- Side plate of a tracked robot that washes solar panels, joining running gear, motor and brush arms. 100 a year, outdoors.
- Datum: plate centre on the axle line, 100 mm above the glass; x along travel, z up.
- 30 mm square aluminium tubes pass through at x ±140.
- Drive axle, M8: x 307.5. Idler axle, M8: x −307.5, moving 10 outward, 24 inward; jack block, two M5: x −235, z ±10.5.
- Arm pins, 16 mm: x ±430, each sharing its bore with an outer boss. Lift stops, M8: x ±411.9, z 55.9. Stop blocks, two M5 21 apart: x ±380, z 50.75.
- Motor: pilot 50, four M6 on a 65 circle, x 307.5, z 126.75, 3 mm vertical adjustment. Cover: M4 from both sides, 12 and 30 below.
- Belt case, M4 clearance: x 307.5 ±68. Post, M5: x 307.5 ±38, z 63.
- Deck brace, M6: x 0, ±36, z 37; 1 kN.
- Belt pull 785 N, 23.5 outboard of mid-plate.
- Stay 65 above glass.

Nearly everything bolts to this plate in one plane, so it is one laser-cut profile of 8 mm 6061-T6, welded to the tubes and then drilled, tapped and reamed. Eight millimetres gives M5 threads 1.6 diameters and leaves 2 mm each side of the M4 threads in the edge.

The main beam is 50 mm deep and stays 75 mm above the glass. Its tips rise to carry the lift stops above the arms, so nothing hangs lower. The tube openings are 30.4 mm square, which leaves 0.2 mm a side for fitting up before welding.

A 94 mm wide riser carries the motor on vertical slots for belt tension. A 56 × 50 mm window leaves two 19 mm legs. The offset belt bends them by 785 × 23.5 = 18 N m, about 65 MPa with the direct pull, taken through the M5 holes. The 16 mm pivot holes are reamed together with their bosses after welding, so each pin meets one straight bore.

The part in build123d (millimetres):

```python
"""Inner frame, drawn flat: y here is the brief's z, and z here runs outboard from the plate's inner face."""

import math
from build123d import *

PITCH = {3: 0.5, 4: 0.7, 5: 0.8, 6: 1, 8: 1.25, 10: 1.5}  # ISO metric coarse
CLEAR = {3: 3.4, 4: 4.5, 5: 5.5, 6: 6.6, 8: 9}
WHEEL_X = 307.5
AXLE_Z = 100
FRAME_T = 8
FRAME_H = 50
CROSS_X = 140
CROSS = 30
TAKE_UP = 10
SLACKEN = 24
JACK_X = -235
COLLAR_D = 26
BLOCK = 20
BLOCK_HOLE = 10.5
PIVOT_X = 430
STOP_X = 380
TAIL_R = 12
ARM_LIFT = 25
STOP_BUFFER = 20
STOP_TURNS = 7
STOP_Z = AXLE_Z + TAIL_R + STOP_BUFFER + STOP_TURNS * PITCH[8] + BLOCK / 2
ARM_BACK, LIFT_STOP_ALONG = 65, 45  # slant of the edge of the arm that meets the lift stop, and where
BELT_CENTRES = 126.75
MOTOR_PILOT = 50
MOTOR_SCREW_R = 32.5
MOTOR_SLOT = 3
RISER_R = 47
COVER_SCREWS = (12, 30)
CASE_SCREW = 68
GUSSET_FOOT = 48
GUSSET_Z, GUSSET_SCREWS = 137, (-36, 0, 36)
POST_Z = 163
POST_SCREW = 38
PIN_D = 16
HEAD = (Align.CENTER, Align.CENTER, Align.MAX)
X, Y, Z = Vector(1, 0, 0), Vector(0, 1, 0), Vector(0, 0, 1)


def polar(r, angle, about=(0, 0)):
    return about[0] + r * math.cos(math.radians(angle)), about[1] + r * math.sin(math.radians(angle))


def circle(r, count, start=0, about=(0, 0)):
    return [polar(r, start + 360 * k / count, about) for k in range(count)]


def face(at, up, x=None):
    return Plane(at, x_dir=x, z_dir=up)


def level(z, up=Z):
    return Plane((0, 0, z), x_dir=X, z_dir=up)


def outline(points, plane=Plane.XY):
    """A sketch through (x, y) or (x, y, corner radius)."""
    area = sum(a[0] * b[1] - b[0] * a[1] for a, b in zip(points, points[1:] + points[:1]))
    with BuildSketch() as sketch:
        Polygon(*[p[:2] for p in (points if area > 0 else points[::-1])], align=None)
        for p in points:
            if p[2:] and p[2]:
                fillet(sketch.vertices().sort_by_distance((*p[:2], 0))[0], p[2])
    return plane * sketch.sketch


def holes(plane, points, d, depth):
    with Locations(plane), Locations(*points):
        Cylinder(d / 2, depth, align=HEAD, mode=Mode.SUBTRACT)


def tapped(plane, points, d, depth):
    """Blind threads, drilled three pitches deeper."""
    holes(plane, points, d, depth)
    holes(plane, points, round(d - PITCH[d], 1), depth + 3 * PITCH[d])


LIFT_STOP = polar(COLLAR_D / 2, ARM_LIFT + ARM_BACK + 90, polar(LIFT_STOP_ALONG, ARM_LIFT + ARM_BACK, polar(TAIL_R, ARM_LIFT + 90, (PIVOT_X, 0))))
IDLER_SLOT = ((SLACKEN - TAKE_UP) / 2 - WHEEL_X, 0)
POST_TAPS = [(WHEEL_X + s * POST_SCREW, POST_Z - AXLE_Z) for s in (-1, 1)]
BLOCK_TAPS = [(JACK_X, k * BLOCK_HOLE) for k in (-1, 1)]
STOP_TAPS = [(s * STOP_X + k * BLOCK_HOLE, STOP_Z - AXLE_Z) for s in (1, -1) for k in (-1, 1)]
MOTOR_HOLES = circle(MOTOR_SCREW_R, 4, 45, (WHEEL_X, BELT_CENTRES))

x, z = LIFT_STOP  # above the arm, so that nothing hangs below the frame to strike a module's edge
h, ear, end, lug = FRAME_H / 2, z + 14, PIVOT_X + FRAME_H / 2, GUSSET_Z - AXLE_Z + 12
tip = [(STOP_X, -h, 0), (end, 4 - h, 8), (end, h, 16), (x + 15, ear, 12)]
seat = [(GUSSET_FOOT + 20, h, 10), (GUSSET_FOOT, lug, 8), (-GUSSET_FOOT, lug, 8), (-GUSSET_FOOT - 20, h, 10)]  # for the deck's gusset
with BuildPart() as frame:
    extrude(outline(tip + [(WHEEL_X, ear), (WHEEL_X, h), *seat, (-STOP_X + 40, h, 6), (-STOP_X + 20, ear, 12)] + [(-x, y, r) for x, y, r in tip[::-1]]), FRAME_T)
    with BuildSketch():  # riser for the motor
        with Locations((WHEEL_X, BELT_CENTRES)):
            Circle(RISER_R)
            Rectangle(2 * RISER_R, BELT_CENTRES, align=(Align.CENTER, Align.MAX))
    extrude(amount=FRAME_T)
    with BuildSketch():
        with Locations((-CROSS_X, 0), (CROSS_X, 0)):
            Rectangle(CROSS + 0.4, CROSS + 0.4)
        with Locations(IDLER_SLOT):
            SlotCenterToCenter(TAKE_UP + SLACKEN, CLEAR[8])
        with Locations((WHEEL_X, BELT_CENTRES)):  # the motor slides up to tighten its belt
            SlotCenterToCenter(MOTOR_SLOT, MOTOR_PILOT + 0.4, rotation=90)
        with Locations(*MOTOR_HOLES):
            SlotCenterToCenter(MOTOR_SLOT, CLEAR[6], rotation=90)
        with Locations((WHEEL_X, 56)):
            RectangleRounded(56, 50, 12)
        SlotOverall(190, 20)
    extrude(amount=FRAME_T, mode=Mode.SUBTRACT)
    top = level(FRAME_T)
    holes(top, [(WHEEL_X + s * CASE_SCREW, 0) for s in (-1, 1)], CLEAR[4], FRAME_T)
    holes(top, [(-PIVOT_X, 0), (PIVOT_X, 0)], PIN_D, FRAME_T)
    holes(top, [(WHEEL_X, 0)] + [(s * LIFT_STOP[0], LIFT_STOP[1]) for s in (-1, 1)], CLEAR[8], FRAME_T)
    holes(top, [(x, GUSSET_Z - AXLE_Z) for x in GUSSET_SCREWS], 7, FRAME_T)
    holes(top, BLOCK_TAPS + STOP_TAPS + POST_TAPS, 5, FRAME_T)
    for s in (-1, 1):
        tapped(face((WHEEL_X + s * RISER_R, BELT_CENTRES, FRAME_T / 2), s * X, -Y), [(d, 0) for d in COVER_SCREWS], 4, 10)

result = frame.part
```
